The head closes the top of a small air compressor, collects the hot air leaving the outlet valve at up to 0.41 MPa and sheds its heat; we need 20,000 a year. With the cylinder's axis and the head's underside as datum, it sits on a plate with an O-ring groove from 64.6 to 70.2 mm in diameter, is held by four M4 screws on a 66 mm square, and must clear a valve that stands 4.5 mm high within 17 mm of the axis. Two R1/8 fittings enter from opposite sides, 14 mm up; the screws also clamp two handle brackets with flats 12 mm wide, and in one corner a 2 mm plate, 17.5 mm wide, that must not turn, while a folded handle limits the height to 32 mm.

Pressure acts out to the O-ring groove, 70 mm across, which makes 1,580 N, or about 400 N a screw. A 6 mm base spreads this between the corners. The chamber is 62 mm wide at the underside, leaving a flat land for the O-ring, and rises into a dome with walls of 3 mm or a little more.

Nine fins at 7.9 mm pitch rise to 27.5 mm. They taper from 3.3 mm at the root, which helps both heat flow and release from the die. One cross fin ties them together. The corners stay low and flat for the screws and brackets, and one has a 2 mm step whose walls stop the plate from turning.

Each fitting gets a round boss of 11 mm radius, cored out from below. That core ends 6.5 mm up, and the boss above it would still cast as a lump 18 mm high and 14 mm thick, with pores where the thread is cut. The die therefore needs a slide on each side that casts the pipe hole at 8 mm, ready for drilling and tapping; this leaves walls of about 7 mm or less. Die-cast aluminium A380 conducts well and gives the fins without machining. The seal face is milled and, like the threads, left bare; the rest is powder-coated black.

The part in FreeCAD (millimetres):

```python
"""Head."""

import math

import FreeCAD as App
import Part
from FreeCAD import Vector

STOCK = 0.5  # on cast faces that are machined
M4_HOLE = 4.5
WALL = 3
HEAD_HALF = 44.5
BULGE = 6.5
BASE_T = 6
BOLT_SPAN = 66
DOME_R, DOME_H, DOME_EDGE, BOSS_R, OUTLET_Z = 34.5, 25.5, 9, 11, 14
FIN_PITCH, FIN_TOP, FIN_ROOT, FIN_HALVES = 7.9, 27.5, 3.3, (24.5, 39.5, 41.5, 42.5, 43, 42.5, 41.5, 39.5, 24.5)
PIPE_D = 9.73
CHAMBER_R = 31
BOSS_CORE_X = 39
RING_T = 2
TAIL_XS, TAIL_YS, TAIL_PLAY = (-41.7, -26.5), (25.5, 43), 0.3  # the end of the 2 mm plate lies in a step of the head

X = Vector(1, 0, 0)
Z = Vector(0, 0, 1)


def round_top(part, radius):
    top = max(part.Faces, key=lambda face: face.CenterOfMass.z)
    return part.makeFillet(radius, top.Edges)


def drafted(outline, sizes, height, angle, edge=0):
    """A prism on XY that narrows as it rises, with its top edge rounded."""
    inset = height * math.tan(math.radians(angle))
    bottom = outline(*sizes)
    top = outline(*sizes, inset=inset).translated(Vector(0, 0, height))
    part = Part.makeLoft([bottom, top], True, True)
    if edge:
        part = round_top(part, edge)
    return part


def dome(radius, height, edge, angle=2):
    cone = Part.makeCone(radius, radius - height * math.tan(math.radians(angle)), height)
    return round_top(cone, edge)


def rounded(width, height, radius, inset=0):
    x, y = width / 2 - radius, height / 2 - radius
    arcs = [
        Part.makeCircle(radius - inset, Vector(cx, cy, 0), Z, start, start + 90)
        for cx, cy, start in ((x, y, 0), (-x, y, 90), (-x, -y, 180), (x, -y, 270))
    ]
    edges = []
    for arc, following in zip(arcs, arcs[1:] + arcs[:1]):
        edges += [arc, Part.makeLine(arc.Vertexes[-1].Point, following.Vertexes[0].Point)]
    return Part.Wire(edges)


def polar(radius, angle):
    return Vector(radius * math.cos(math.radians(angle)), radius * math.sin(math.radians(angle)), 0)


def bulged_square(half, inset=0):
    corner_r = 4
    side_r = ((half - BULGE) ** 2 + BULGE**2) / (2 * BULGE)
    back = side_r - half  # from the middle to the centre of a side's arc
    corner = (math.sqrt(2 * (side_r - corner_r) ** 2 - back**2) - back) / 2
    turn = math.degrees(math.atan2(corner, corner + back))
    edges = []
    for angle in range(0, 360, 90):
        edges += [
            Part.makeCircle(side_r - inset, polar(-back, angle), Z, angle - turn, angle + turn),
            Part.makeCircle(
                corner_r - inset, polar(corner * math.sqrt(2), angle + 45), Z, angle + turn, angle + 90 - turn
            ),
        ]
    return Part.Wire(edges)


def head_room():
    """The discharge chamber, and the cores under both bosses."""
    room = dome(CHAMBER_R, DOME_H - WALL + STOCK, DOME_EDGE - WALL, 2.5)
    core = drafted(rounded, (5, 17, 2), 7, 3, 1)
    room = room.multiFuse([core.translated(Vector(x, 0, 0)) for x in (-BOSS_CORE_X, BOSS_CORE_X)])
    return room.translated(Vector(0, 0, -STOCK))


def head_outside():
    span = (len(FIN_HALVES) - 1) * FIN_PITCH
    step = Part.makeBox(
        HEAD_HALF,
        HEAD_HALF,
        RING_T,
        Vector(TAIL_XS[1] + TAIL_PLAY - HEAD_HALF, TAIL_YS[0] - TAIL_PLAY, BASE_T - RING_T),
    )
    x = -HEAD_HALF - 1
    left, right = Vector(x, -BOSS_R, OUTLET_Z), Vector(x, BOSS_R, OUTLET_Z)
    sides = Part.makePolygon([left, Vector(x, -BOSS_R - 0.5, 1), Vector(x, BOSS_R + 0.5, 1), right])
    arch = Part.Arc(right, Vector(x, 0, OUTLET_Z + BOSS_R - 0.4), left).toShape()
    bosses = Part.Face(Part.Wire(sides.Edges + [arch])).extrude(X * (-2 * x))
    base = Part.makeBox(
        3 * HEAD_HALF, 3 * HEAD_HALF, 2 * BASE_T, Vector(-1.5 * HEAD_HALF, -1.5 * HEAD_HALF, -BASE_T)
    )
    envelope = drafted(bulged_square, (HEAD_HALF,), FIN_TOP, 1.2).translated(Vector(0, 0, -STOCK))
    part = bosses.fuse(base).common(envelope).cut(step).fuse(dome(DOME_R, DOME_H, DOME_EDGE))
    for i, half in enumerate(FIN_HALVES):
        fin = drafted(rounded, (FIN_ROOT, 2 * half, 1.6), FIN_TOP - BASE_T, 2, 0.7)
        part = part.fuse(fin.translated(Vector(i * FIN_PITCH - span / 2, 0, BASE_T)))
    rib = drafted(rounded, (span + 2, FIN_ROOT, 1), FIN_TOP - BASE_T - 0.8, 2)
    # fills the narrow wedges between dome and end fins
    filler = drafted(rounded, (span + 1, 2 * FIN_HALVES[0] - 6, 1), 13, 2)
    part = part.fuse(rib.translated(Vector(0, 0, BASE_T))).fuse(filler.translated(Vector(0, 0, BASE_T)))
    return part.removeSplitter()


below = Part.makeBox(3 * HEAD_HALF, 3 * HEAD_HALF, BASE_T, Vector(-1.5 * HEAD_HALF, -1.5 * HEAD_HALF, -BASE_T))
bolt_holes = [
    Part.makeCylinder(M4_HOLE / 2, 3 * FIN_TOP, Vector(x, y, -FIN_TOP))
    for x in (-BOLT_SPAN / 2, BOLT_SPAN / 2)
    for y in (-BOLT_SPAN / 2, BOLT_SPAN / 2)
]
pipe_hole = Part.makeCylinder(PIPE_D / 2, 4 * HEAD_HALF, Vector(-2 * HEAD_HALF, 0, OUTLET_Z), X)

result = head_outside().cut(head_room()).cut(below).cut(bolt_holes).cut(pipe_hole).removeSplitter()
Part.show(result)
```
